- Carries the drive from a gearbox to a double chain sprocket, on one side of a skid-steered robot.
- Datum: outer end face of the gearbox's hollow output, outward positive.
- Hollow output: 25 mm bore with an 8 mm keyway, from -92 to 0.
- Sprocket hub: the same bore and keyway, from 3 to 58. Chain rows at 22 and 46, pitch radius 30.5.
- Torque up to 167 N m in both directions, 69 in steady running. One chain may take the whole pull.
- The shaft must not creep either way. The sprocket comes off outward, through a window in the side wall.
- That window's cover has its inner face at 70.5, and the welded walls may stray 2.5 mm.
- Damp, greasy chain bay.
- 60 a year.

If one chain takes all of the 167 N m, it pulls 167 / 0.0305 = 5.5 kN. On the outer row that bends the shaft with 222 N m at the start of the sprocket's keyseat, where about 1,200 mm³ of section remain: roughly 185 MPa, or 210 with the torque. C45 carries that, and steady running is about two fifths of it. I turn the shaft, mill the keyseats and zinc plate it.

It is 154.5 mm long. A collar, 31 mm across and 3 wide, fills the gap between gearbox and sprocket and locates both. A circlip groove at the inner end holds the shaft in the gearbox. At the outer end an M8 thread takes a bolt and washer; the shaft stops 0.5 mm short of the hub's face, so that the washer clamps the hub. A 4 mm washer and a 5.3 mm head then leave 3.2 mm to the cover, more than the walls stray.

Both keyseats are 50 mm long, for the same key.

CAD program (build123d, mm):

```python
"""Drive shaft. z points outward from its inner end, so the brief's datum is at z = 97.

Names that end in _X, and DRIVE_END, are places measured from the middle of the robot, where the datum is at 129.5.
"""

from math import radians, tan
from build123d import *

X = Vector(1, 0, 0)
Z = Vector(0, 0, 1)
FIT = 0.04  # comes off a shaft that slides into its bore
BAY_X = 127
SHAFT_D = 25
COLLAR_D = 31
KEY_W = 8
KEY_H = 7
KEY_DEPTH = 4
SHORT_KEY = 50
END_THREAD = 20
END_DRILL = 25
DRIVE_HUB_L = 55
DRIVE_HUB_X = 160
GEAR_KEY_X = 95
GEAR_FACE = 43.5
GEAR_HOLLOW = 46
GEAR_X = BAY_X - GEAR_FACE
CLIP_GROOVE_D, CLIP_T = 23.9, 1.2  # DIN 471, 25
DRIVE_SHAFT_X, DRIVE_END = GEAR_X - GEAR_HOLLOW - 5, DRIVE_HUB_X + DRIVE_HUB_L / 2


def at(x, y, z, way=Z, across=None):
    """A place whose z points along way."""
    return Location(Plane((x, y, z), x_dir=across, z_dir=way))


def outline(plane, points, r=0):
    """A polygon with its corners rounded."""
    with BuildSketch(plane) as face:
        with BuildLine():
            FilletPolyline(*points, radius=r, close=True) if r else Polyline(*points, close=True)
        make_face()
    return face.sketch


def turned(*points):
    """Half the section of a round piece, as (radius, z)."""
    return outline(Plane.XZ, points)


def blind_hole(place, d, thread, thread_depth, depth):
    """What a drill of 118 degrees takes out below place, and the tap after it."""
    mouth = [(thread / 2, 0), (thread / 2, -thread_depth), (d / 2, -thread_depth)] if thread else [(d / 2, 0)]
    with BuildPart() as hole:
        revolve(turned((0, 0), *mouth, (d / 2, -depth), (0, -depth - d / 2 / tan(radians(59)))), Axis.Z)
    return place * hole.part


def keyseat(z, length):
    """The outline of a round-ended keyseat on a shaft along z, on the plane of its floor."""
    with BuildSketch(Plane((SHAFT_D / 2 - KEY_DEPTH, 0, z), x_dir=Z, z_dir=X)) as seat:
        SlotOverall(length, KEY_W)
    return seat.sketch


def shaft_profile(length, collar_from, collar_to):
    r, c = (SHAFT_D - FIT) / 2, COLLAR_D / 2
    return [(0, 0), (r - 1, 0), (r, 1), (r, collar_from), (c, collar_from), (c, collar_to), (r, collar_to), (r, length - 1), (r - 1, length), (0, length)]


DRIVE_SHAFT_L, DRIVE_COLLAR = DRIVE_END - 0.5 - DRIVE_SHAFT_X, (GEAR_X + GEAR_HOLLOW - DRIVE_SHAFT_X, DRIVE_END - DRIVE_HUB_L - DRIVE_SHAFT_X)
DRIVE_KEYS = [(x - DRIVE_SHAFT_X, SHORT_KEY) for x in (DRIVE_HUB_X, GEAR_KEY_X)]
CLIP_GROOVE = (GEAR_X - GEAR_HOLLOW - DRIVE_SHAFT_X - CLIP_T - 0.3, GEAR_X - GEAR_HOLLOW - DRIVE_SHAFT_X - 0.1)

with BuildPart() as shaft:
    revolve(turned(*shaft_profile(DRIVE_SHAFT_L, *DRIVE_COLLAR)), Axis.Z)
    low, high = CLIP_GROOVE
    revolve(turned((CLIP_GROOVE_D / 2, low), (SHAFT_D, low), (SHAFT_D, high), (CLIP_GROOVE_D / 2, high)), Axis.Z, mode=Mode.SUBTRACT)
    for z, length in DRIVE_KEYS:
        extrude(keyseat(z, length), amount=KEY_H, mode=Mode.SUBTRACT)
    add(blind_hole(at(0, 0, DRIVE_SHAFT_L), 6.8, 8, END_THREAD, END_DRILL), mode=Mode.SUBTRACT)

result = shaft.part
```
